A ball nut is sold without its screw. This part keeps the balls in until the fitter winds the nut onto the machine.

- Datum: the nut's axis.
- Nut: 105 long; its balls leave 29.4 free between them, and nothing else reaches further in.
- Screw: root 29.3, outside 32. Its end is held against this part, and pushes it out as the nut winds on.
- In transit the nut may creep 25 either way and must not shed a ball.
- Hand forces only; greasy; used once, perhaps again in service.
- 3,000 a year, as cheap as possible.

A plain tube is enough, since it carries only hand forces. Extruded PVC, sawn to length, needs only a simple die and isn't harmed by the grease.

The outside is 29.1. That is 0.3 less than the space between the balls, so it slides in. It is also 0.2 less than the screw's root, so the tube's edge doesn't stand proud of the groove where the balls cross over.

The length follows from the creep: 105 + 2 x 25 = 155, made 160. The wall is 1.2, and a 0.6 chamfer takes half of it at each end, to lead the tube in past the balls. With both ends alike, it can't be fitted the wrong way round.

The model, in FreeCAD:

```python
"""Transfer tube."""

import FreeCAD as App
import Part
from FreeCAD import Vector

TUBE_D = 29.1
TUBE_WALL = 1.2
TUBE_L = 160
TUBE_CHAMFER = 0.6  # leads it in past the balls

tube = Part.makeCylinder(TUBE_D / 2, TUBE_L)
tube = tube.cut(Part.makeCylinder(TUBE_D / 2 - TUBE_WALL, TUBE_L))
rims = [
    e for e in tube.Edges
    if isinstance(e.Curve, Part.Circle) and abs(e.Curve.Radius - TUBE_D / 2) < 1e-6
]
tube = tube.makeChamfer(TUBE_CHAMFER, rims)

result = tube
Part.show(result)
```
